- Presses a clear window onto an oil-filled junction box, so that the high-voltage joints can be seen without opening it.
- Box: aluminium, 290 × 150 mm outside with 8 mm corners; walls 16 mm thick round an opening of 258 × 118 mm with 12 mm corners. Its rim can be tapped wherever this piece needs, but for two places: one long wall has a 30 mm connector hole 23 mm from its middle, the other has one 68 mm from its middle, toward the same end. The tops of both lie 11 mm below the rim.
- Window: acrylic, 20 mm thick, same outline as the box. It will be drilled to match.
- Gasket under the window: rubber, 2 mm, to be squeezed evenly to 1.6 mm.
- The oil stands 0.5 bar above the sea.
- Keep the whole opening in view.
- Used in sea water; six a year.

Screw heads straight on acrylic would load it at points and could crack it. A metal frame spreads their force along the whole edge. The oil itself pushes little: 0.05 × 258 × 118 = 1.5 kN. The even squeeze of the gasket is the harder demand.

So the frame is 8 mm thick, laser-cut from 6061-T6 and anodised, and held by 18 M6 screws about 46 mm apart. Each carries only 85 N from the oil; the rest of its tension squeezes the rubber.

The outline repeats the box's 290 × 150 mm, and the opening its 258 × 118 mm, so nothing of the view is lost. That leaves bars 16 mm wide. The screws run along their middle, 8 mm from the outer edge, in 6.6 mm holes. The 10 mm heads then stand on metal all round. In the box, the screws pass beside the connector holes with at least 4 mm of metal between.

The part in CadQuery (millimetres):

```python
"""Junction frame."""

import cadquery as cq

CLEAR = {3: 3.4, 4: 4.5, 5: 5.5, 6: 6.6, 8: 9, 10: 11, 12: 13.5, 16: 17.5}
JBOX = (290, 150, 70)
JBOX_WALL = 16
WINDOW_FRAME = 8
JBOX_RING = (137, 67)
JBOX_SCREWS = [(JBOX_RING[0] * i / 3, JBOX_RING[1] * j / 3) for i in range(-3, 4) for j in (-3, -1, 1, 3) if abs(i) == 3 or abs(j) == 3]

thickness = WINDOW_FRAME

window = (
    cq.Workplane("XY")
    .rect(JBOX[0] - 2 * JBOX_WALL, JBOX[1] - 2 * JBOX_WALL)
    .extrude(thickness)
    .edges("|Z")
    .fillet(12)
)

plate = (
    cq.Workplane("XY")
    .rect(*JBOX[:2])
    .extrude(thickness)
    .edges("|Z")
    .fillet(8)
    .faces(">Z")
    .workplane(origin=(0, 0, 0))
    .pushPoints(JBOX_SCREWS)
    .hole(CLEAR[6])
    .cut(window)
)

result = plate
```
